A tracked loader's hull needs a cross wall between its electronics bay and its battery. It stands on the floor between side walls 870 mm apart, midway between the track drives' axis and the lift link's pivots, each 200 mm away. It keeps the sides square: when the loaded machine turns on the spot, a track can push its side inward with about 20 kN, low down.

Measure up from the floor and out from the middle. The cover above lies at 554 mm. The battery's front stands 16 mm behind the wall's rear face, and its five round sockets, 44 mm across, sit 348 mm up, from 180 left to 180 right; their plugs must be reached from the bay. On each side a bundle of leads and hoses, two wide and up to four high, each up to 12 mm thick, passes at 398 mm out, with the middles of its rows from 452 to 500 mm up. We need one a year.

The wall has to be stiff in its own plane and still let the battery's plugs through, so I make it a frame: a flat S355 plate, 870 × 540 × 12 mm, with a window. The top edge stays about 14 mm under the cover.

The window is 520 × 260 mm with 50 mm corners, from 170 to 430 mm up. All five sockets lie inside it, with 58 mm to spare at the sides. Below it a band 170 mm high runs from wall to wall, where the tracks push: 20,000 N / (170 × 12) = 10 MPa.

Each bundle gets an upright slot, 44 mm wide and 124 high, from 396 to 520 mm up. It leaves 15 mm of plate to the side wall and 20 mm to the top edge, and an edge strip can line it. Everything is a flat outline, so the laser cuts it in one go and nothing is bent or machined.

The model, in FreeCAD:

```python
"""Bulkhead, drawn lying flat: x runs out from the middle, y up from the floor, z from the front face to the rear. BELLY, FLOOR and the 670 in BULKHEAD_DUCT are heights above the ground."""

import FreeCAD as App
import Part
from FreeCAD import Vector

LUG_T = 12
FRAME_Y = 450
SIDE_T = 15
INSIDE_Y = FRAME_Y - SIDE_T
BELLY = 200
FLOOR_T = 12
FLOOR = BELLY + FLOOR_T
DUCTS = {"Bulkhead": (80, 44)}  # length, width of a cable way, with a grommet round its edge


def oblong(length, width, radius=0, centre=(0, 0)):
    block = Part.makeBox(length, width, LUG_T, Vector(centre[0] - length / 2, centre[1] - width / 2, 0))
    if radius:
        upright = [e for e in block.Edges if e.BoundBox.XLength < 1 and e.BoundBox.YLength < 1]
        block = block.makeFillet(radius, upright)
    return block


def duct(name, centre=(0, 0)):
    length, width = DUCTS[name]
    x, y = centre
    r = width / 2
    low, high = y - length / 2, y + length / 2
    outline = Part.Wire([
        Part.LineSegment(Vector(x + r, low, 0), Vector(x + r, high, 0)).toShape(),
        Part.Arc(Vector(x + r, high, 0), Vector(x, high + r, 0), Vector(x - r, high, 0)).toShape(),
        Part.LineSegment(Vector(x - r, high, 0), Vector(x - r, low, 0)).toShape(),
        Part.Arc(Vector(x - r, low, 0), Vector(x, low - r, 0), Vector(x + r, low, 0)).toShape(),
    ])
    return Part.Face(outline).extrude(Vector(0, 0, LUG_T))


BULKHEAD_DUCT = (398, 670)

result = oblong(2 * INSIDE_Y, 540, centre=(0, 270))
result = result.cut(oblong(520, 260, 50, (0, 300)))
for hand in (-1, 1):
    result = result.cut(duct("Bulkhead", (hand * BULKHEAD_DUCT[0], BULKHEAD_DUCT[1] - FLOOR)))

Part.show(result)
```
